- The moving beam of a press transfer robot. It shuttles 1,200 mm at up to 14 m/s², so mass counts.
- Datum: its middle and its front face.
- Back: two guide rails, 20 mm wide, at ±38 mm height, M5 every 60 mm over 1,380 mm; between them a 20 x 20 mm rack, 1,390 mm long, with M6 threads every 120 mm.
- Front: two arms, normally at ±600 mm but adjustable, each on four M6 screws at ±27 mm height, with a key 34.2 mm high. An arm with its part weighs 45 N.
- Inside: two 6 mm hoses and two 4 mm cables, running to ±363 mm. A plastic strip, 36 mm high and 1 mm thick, covers them between the arms.
- Stop dogs, on top at +225 mm and underneath at −225 mm, 37 mm behind the face: 12 kN in a runaway.
- Guide blocks hold it at ±60 mm from the machine's centre. Covers leave 110 mm of height.
- 150 a year.

Closed hollows, two T-slots and a hose duct in one light bar call for an extrusion. At 150 a year, some 210 m of it, the die pays. It is 6063-T6, 1,400 mm long, 104 mm high and 61.5 mm deep.

Walls are 3 to 4 mm where they only join, and 10 mm behind the rails and under the dogs, where threads go. A land 3 mm proud carries the rack, and its edges are the shoulders for the rails. Those seats are milled in one set-up.

The duct is open to the front, so the rack's screws go in through it before the hoses do. Two lips at its mouth then hold the strip. The T-slots take M6 nuts, so the arms' pitch can be changed.

At stroke end an arm hangs 1,140 mm past the last block. With about 3.2 million mm⁴, its 45 N bends the bar by 0.1 mm. Two 8 mm dowels hold each dog: 12,000 / (2 x 8 x 10) = 75 MPa on the aluminium.

CAD program (build123d, mm):

```python
"""Feed bar."""

from functools import cache
from build123d import *

CLEAR = {3: 3.4, 4: 4.5, 5: 5.5, 6: 6.6, 8: 9, 10: 11, 12: 13.5, 20: 20.5}
SHEAR_PIN_HOLES = (7.98, 8.02)


def grid(xs, ys):
    return [(x, y) for x in xs for y in ys]


def both(size):
    return (-size, size)


def row(count, pitch):
    return [(k - (count - 1) / 2) * pitch for k in range(count)]


COL_FRONT = -197
RAIL_SEAT = 4
RAIL_PITCH = 60
LIFT_BLOCK = (48, 40, 84)
BLOCK_SEAT = 2  # the guide blocks are let in so deep into the plate that carries them
SLIDE_BACK = COL_FRONT + RAIL_SEAT - LIFT_BLOCK[1] + BLOCK_SEAT
SLIDE_T = 19.5
SLIDE_FRONT = SLIDE_BACK - SLIDE_T
DOG_X = 225
DOG_Y = -298
DOG_SCREWS = both(30)
DOG_PINS = both(12)
FEED_RAIL = (20, 15.5)
FEED_BLOCK = (42, 28, 69)
FEED_RAIL_Z = 38
FEED_RAIL_HOLES = row(24, RAIL_PITCH)
RACK_SCREWS_X = row(12, 120)
BAR_L, BAR_H, BAR_FRONT = 1400, 104, -335
BAR_SEAT = SLIDE_FRONT + BLOCK_SEAT - FEED_BLOCK[1] - BAR_FRONT  # from the front face to the rail seats
BAR_LAND, BAR_WALL, BAR_THICK, BAR_RIB, DUCT_H = 3, 4, 10, 28, 26
STRIP_H = 36
STRIP_SEAT = 2.5
STRIP_LIP = (1, 1.2)
SLOT_Z = 27
SLOT = (6.4, 3)
SLOT_ROOM = (10.4, 8)
HANGING = (Align.CENTER, Align.CENTER, Align.MAX)
CUT = Mode.SUBTRACT


def up(x=0, y=0, z=0, turn=0):
    return Location((x, y, z), (0, 0, turn))


def down(x=0, y=0, z=0):
    return Location((x, y, z), (180, 0, 0))


def rear(x=0, y=0, z=0):
    return Plane((x, y, z), (-1, 0, 0), (0, 1, 0)).location


def holes(face, spots, across, deep):
    with Locations(*[face * Pos(*spot) for spot in spots]):
        Cylinder(across / 2, deep, align=HANGING, mode=CUT)


def bar_section(stock=0):
    """Corners of the extrusion and of its two hollows, with stock on the faces that are milled."""
    top, duct, rebate, land, seat = BAR_H / 2, DUCT_H / 2, STRIP_H / 2 + 0.2, FEED_RAIL_Z - FEED_RAIL[0] / 2 + stock, BAR_SEAT + stock
    (lip, lip_t), wall = STRIP_LIP, SLOT_ROOM[1] + 3
    slot = [(0, SLOT[0] / 2), (SLOT[1], SLOT[0] / 2), (SLOT[1], SLOT_ROOM[0] / 2), (SLOT_ROOM[1], SLOT_ROOM[0] / 2)]
    half = [(BAR_SEAT + BAR_LAND - BAR_THICK, duct), (STRIP_SEAT, duct), (STRIP_SEAT, rebate), (lip_t, rebate), (lip_t, rebate - lip), (0, rebate - lip),
            *[(y, SLOT_Z - z) for y, z in slot], *[(y, SLOT_Z + z) for y, z in reversed(slot)], (0, top - 1), (1, top), (seat, top), (seat, land), (seat + BAR_LAND, land)]
    hollow = [(wall, duct + BAR_WALL), (BAR_SEAT - BAR_THICK, duct + BAR_WALL), (BAR_SEAT - BAR_THICK, top - BAR_THICK), (BAR_RIB, top - BAR_THICK),
              (BAR_RIB - BAR_WALL, top - BAR_WALL), (wall, top - BAR_WALL)]
    return half + [(y, -z) for y, z in reversed(half)], [hollow, [(y, -z) for y, z in hollow]]


@cache
def make_feed_bar():
    outline, hollows = bar_section()
    with BuildPart() as bar:
        with BuildSketch(Plane.YZ):
            Polygon(*outline, align=None)
            for hollow in hollows:
                Polygon(*hollow, align=None, mode=CUT)
        extrude(amount=BAR_L / 2, both=True)
        holes(rear(0, BAR_SEAT), grid(FEED_RAIL_HOLES, both(FEED_RAIL_Z)), 5, BAR_THICK)
        holes(rear(0, BAR_SEAT + BAR_LAND), grid(RACK_SCREWS_X, [0]), CLEAR[6], BAR_THICK)
        for face in (up(DOG_X, DOG_Y - BAR_FRONT, BAR_H / 2), down(-DOG_X, DOG_Y - BAR_FRONT, -BAR_H / 2)):
            holes(face, grid(DOG_SCREWS, [0]), 6, BAR_THICK)
            holes(face, grid(DOG_PINS, [0]), SHEAR_PIN_HOLES[0], BAR_THICK)
    return bar.part


result = make_feed_bar()
```
